- Hangs a camera ball's roll motor from the pan motor above. Datum: the pan axis at the pan motor's lower face.
- Pan motor: four M2.5 threads on a 16 mm circle, hollow shaft of 7 mm.
- Roll axis: level, fore and aft, 81 mm below. The roll motor's rear face is 80 mm behind the pan axis, with four M2.5 threads on a 20 mm circle, a 7 mm hollow shaft, and a plug 12 mm above its axis.
- Five wires of 1.1 mm, side by side, run from the roll motor's shaft and plug to the pan motor's shaft.
- The ball, 129 mm across, is centred on the roll axis 15 mm ahead of the pan axis.
- All that turns stays within 105 mm of the pan axis.
- It carries 0.7 kg, centred near the ball. A parachute's jerk gives 165 m/s².
- Rotors shake it at 34 to 40 and 68 to 80 Hz, so it must be stiff.
- A cover will be screwed on from behind.
- 30 a year.

The load hangs about 98 mm ahead of the arm's upright foot: 0.7 x 165 x 0.0985 = 11.4 N m in a jerk. A straight strut from pad to foot is the shortest way round the ball, so the strut slopes at 32° and keeps about 11 mm from it.

It is milled from 6061-T6. Sheet bent to this shape would be thin exactly where sway has to be resisted. Pad and strut are 9 mm thick, the strut 24 mm wide, the inner corners rounded by 10 mm. The foot is 7 mm thick; at its upper screw holes 11.4 N m / 122 mm³ = 93 MPa, well under yield.

Screw heads sink into counterbores that leave 4 mm under them. The foot has a 7 mm hole for the wires and a 6 mm one for the motor's plug. On the pad, a groove 6.4 mm wide and 4 mm deep leads the flat loom out from under the pan motor. Two M2.5 threads take the cover.

The model, in CadQuery:

```python
"""Pan arm. The origin is the ball's centre, 15 ahead of the pan axis and 81 below the pan motor's lower face; +y is forward, +z is up."""

import math
import cadquery as cq

CLEAR = {2.5: 2.9, 3: 3.4, 4: 4.5, 5: 5.5}
BALL_Y = 15
BALL_Z = -141
GIMBAL_H = 22
STATOR_PCD = 20
ROTOR_PCD = 16
GRIP = 4
NECK_D = 40
PAN_FACE = -60
SHAFT_BORE = 7
MOTOR_PLUG_R = 12
MOTOR_PLUG_D = 6
ROLL_FACE = -73
SPINE_W = 24
SPINE_T = 9
SPINE_FOOT = 7
SPINE_SLOPE = 32
SPINE_KNEE = -30
PAN_COVER_SCREWS = [(-7.5, 26), (7.5, 26)]
DOWN = (0, 0, -1)


def sin(angle):
    return math.sin(math.radians(angle))


def cos(angle):
    return math.cos(math.radians(angle))


def ring(pcd, count=4, start=45):
    return [(pcd / 2 * cos(start + 360 * k / count), pcd / 2 * sin(start + 360 * k / count)) for k in range(count)]


def motor_screw_holes(body, face, pcd, thick):
    """Four counterbored holes through a wall behind a gimbal motor's face; face: the workplane on the screw heads' side."""
    return body.copyWorkplane(face).pushPoints(ring(pcd)).cboreHole(CLEAR[2.5], 5, thick - GRIP, depth=thick)


PAD_TOP, ROLL_SEAT = PAN_FACE - BALL_Z, ROLL_FACE - GIMBAL_H
SPINE_BACK, SPINE_END, PAD_GROOVE = ROLL_SEAT - SPINE_FOOT, -SPINE_W / 2, (6.4, 4)


def on_slope(offset, y=None, z=None):
    """A point of the pan arm's sloping back, or of a line an offset above it, from its y or its z."""
    rise = sin(SPINE_SLOPE) / cos(SPINE_SLOPE)
    knee = PAD_TOP + offset / cos(SPINE_SLOPE)
    return (y, knee + (y - SPINE_KNEE) * rise) if z is None else (SPINE_KNEE + (z - knee) / rise, z)


def pan_arm_side():
    front, low = NECK_D / 2 - BALL_Y, PAD_TOP - SPINE_T
    inner = [on_slope(-SPINE_T, y=ROLL_SEAT), on_slope(-SPINE_T, z=low)]
    outline = [(front, low), (front, PAD_TOP), (SPINE_KNEE, PAD_TOP), on_slope(0, y=SPINE_BACK), (SPINE_BACK, SPINE_END), (ROLL_SEAT, SPINE_END), *inner]
    corners = [cq.selectors.NearestToPointSelector((0, y, z)) for y, z in inner]
    return (
        cq.Workplane("YZ", origin=(-NECK_D / 2, 0, 0))
        .polyline(outline)
        .close()
        .extrude(NECK_D)
        .edges(corners[0] + corners[1])
        .fillet(10)
    )


def pan_arm_plan(back=SPINE_BACK):
    height = PAD_TOP - SPINE_END
    spine = cq.Workplane("XY", origin=(0, back, SPINE_END)).box(SPINE_W, -BALL_Y - back, height, centered=(True, False, False))
    return (
        cq.Workplane("XY", origin=(0, -BALL_Y, SPINE_END))
        .circle(NECK_D / 2)
        .extrude(height)
        .union(spine)
        .edges("|Z")
        .edges(cq.selectors.BoxSelector((-NECK_D / 2, -BALL_Y - NECK_D / 2, SPINE_END), (NECK_D / 2, -BALL_Y - 1, PAD_TOP)))
        .fillet(5.5)
    )


def pad_groove():
    """Takes the loom out from under the pan motor."""
    width, depth = PAD_GROOVE
    return cq.Workplane("XY", origin=(0, -BALL_Y - 13, PAD_TOP)).slot2D(2 * 13 + width, width, 90).extrude(-depth)


part = pan_arm_side().intersect(pan_arm_plan()).cut(pad_groove())

pad_wall = SPINE_T + 3
pad_under = cq.Workplane(cq.Plane((0, -BALL_Y, PAD_TOP - pad_wall), (1, 0, 0), DOWN))
part = motor_screw_holes(part, pad_under, ROTOR_PCD, pad_wall)

spine_back = cq.Workplane("XZ", origin=(0, SPINE_BACK, 0))
part = (
    motor_screw_holes(part, spine_back, STATOR_PCD, SPINE_FOOT)
    .pushPoints([(0, 0)])
    .hole(SHAFT_BORE, SPINE_FOOT)
    .pushPoints([(0, MOTOR_PLUG_R)])
    .hole(MOTOR_PLUG_D, SPINE_FOOT)
    .pushPoints(PAN_COVER_SCREWS)
    .hole(2.5, SPINE_FOOT + 2)
)

result = part
```
